A motorised finger must stay where it stops when the current is off, even with 32 kg hanging from it. That job falls to this shaft: it drives a fixed sector of a 25-tooth wheel, module 0.5, pressure angle 20°, throated for a right-hand single-start worm of 6 mm pitch diameter. Centre distance is 9.25 mm.

Along the shaft, from the wheel's centre line: thrust faces at +4.0 and -4.0 mm; a 2.5 mm bronze bearing from +4.5 to +7.6 and another from -4.0 to -7.1. A mitre gear with a 2 mm D-shaped bore, its flat 0.7 mm from the axis, occupies +8.1 to +10.3. The shaft goes in through a 7.5 mm bore.

The hanging load pushes 1,260 N along the shaft. Stall in normal use gives 155 N. Greased, occasionally damp. 1,000 a year.

With 1,260 N acting 3 mm off the axis, plus the teeth's separating force, one bearing can see about 550 N. At the root of a 2.47 mm journal that bends the shaft to nearly 800 MPa. Soft stainless would yield, so I choose 420, turned, threaded and then hardened.

Worm and shaft are one piece, so there is no joint between them to slip. The thread is 7 mm across and 7.9 mm long, which leaves 0.1 mm of end float between the thrust faces. Its lead angle, 4.8°, is what locks the finger.

The journals are ground for 0.03 mm of play. Beyond the upper one the shaft steps down to 1.97 mm, so the mitre gear stops against a shoulder, and a flat carries its torque. The flanks are polished, because they slide under load at every stroke.

CAD program (build123d, mm):

```python
"""Worm shaft."""

import functools
import math
from build123d import *

RUN = 0.03
MODULE = 0.5
PRESSURE_ANGLE = 20
WORM_PITCH_D, WORM_LENGTH = 6, 7.9  # single start, lead angle 4.8 degrees: it locks itself
WORM_D, WORM_ROOT_D, WORM_LEAD = WORM_PITCH_D + 2 * MODULE, WORM_PITCH_D - 2.5 * MODULE, math.pi * MODULE
WORM_GAP = WORM_LEAD / 2 - 2.5 * MODULE * math.tan(math.radians(PRESSURE_ANGLE))  # at the root
MITRE_FRONT = 2.1
MITRE_BACK = 4.3
MITRE_SETBACK = 0.1  # of the worm's mitre, so that backlash is left when the worm takes up its end float
SHAFT_D = 2
SHAFT_FLAT = 0.7
JOURNAL_D = 2.5
PLUG_END = 7.1
MOTOR_Y = -12.5
CUT = Mode.SUBTRACT


def outline(corners, plane=Plane.XY):
    """A face through corners (u, v) or (u, v, radius)."""
    turn = sum(a[0] * b[1] - a[1] * b[0] for a, b in zip(corners, [*corners[1:], corners[0]]))
    with BuildSketch() as sketch:
        Polygon(*[c[:2] for c in (corners if turn > 0 else corners[::-1])], align=None)
        for u, v, radius in (c for c in corners if len(c) == 3):
            fillet(sketch.vertices().sort_by_distance((u, v, 0))[0], radius)
    return plane * sketch.face()


def slab(xs, ys, zs, r=0, along=Axis.Z, mode=Mode.ADD):
    """A box between two x, two y and two z, its edges along one axis rounded."""
    low, high = Vector(*map(min, (xs, ys, zs))), Vector(*map(max, (xs, ys, zs)))
    box = Solid.make_box(*(high - low), Plane(low))
    add(box.fillet(r, box.edges().filter_by(along)) if r else box, mode=mode)


def pocket(xs, ys, zs, r=0, along=Axis.Z):
    slab(xs, ys, zs, r, along, CUT)


def about(width, middle=0):
    return middle - width / 2, middle + width / 2


def turned(profile, mode=Mode.ADD):
    """Revolves corners (diameter, z) about z."""
    revolve(outline([(d / 2, z) for d, z in profile], Plane.XZ), Axis.Z, mode=mode)


@functools.cache
def worm_thread():
    """The right-handed worm about z, with its crest on +x at z = 0."""
    top = WORM_D / 2 + 0.2
    mouth = WORM_GAP / 2 + (top - WORM_ROOT_D / 2) * math.tan(math.radians(PRESSURE_ANGLE))
    section = outline([(WORM_ROOT_D / 2, -WORM_GAP / 2), (top, -mouth), (top, mouth), (WORM_ROOT_D / 2, WORM_GAP / 2)], Plane.XZ)
    groove = Solid.sweep(section, Edge.make_helix(WORM_LEAD, WORM_LEAD, WORM_PITCH_D / 2), is_frenet=True)
    with BuildPart() as worm:
        Cylinder(WORM_D / 2, WORM_LENGTH, rotation=(0, 0, 90))
        for k in range(-4, 3):
            add(Pos(0, 0, (k + 0.5) * WORM_LEAD) * groove, mode=CUT)
    return worm.part


MITRE_APEX = -MOTOR_Y - MITRE_SETBACK
WORM_TAIL = [(0, 0.2 - PLUG_END), (JOURNAL_D - 0.5, 0.2 - PLUG_END), (JOURNAL_D - RUN, 0.45 - PLUG_END), (JOURNAL_D - RUN, -WORM_LENGTH / 2)]


def worm_shaft_profile():
    """Its z points to the mitre gear."""
    shoulder, end, half = MITRE_APEX - MITRE_BACK, MITRE_APEX - MITRE_FRONT, WORM_LENGTH / 2
    return [*WORM_TAIL, (WORM_D, -half), (WORM_D, half), (JOURNAL_D - RUN, half),
            (JOURNAL_D - RUN, shoulder), (SHAFT_D - RUN, shoulder), (SHAFT_D - RUN, end - 0.2), (SHAFT_D - 0.4, end), (0, end)]


with BuildPart() as shaft:
    turned([(min(d, JOURNAL_D + 1), z) for d, z in worm_shaft_profile()])
    add(worm_thread())
    pocket((SHAFT_FLAT - RUN, 3), about(4), (MITRE_APEX - MITRE_BACK, MITRE_APEX))

result = shaft.part
```
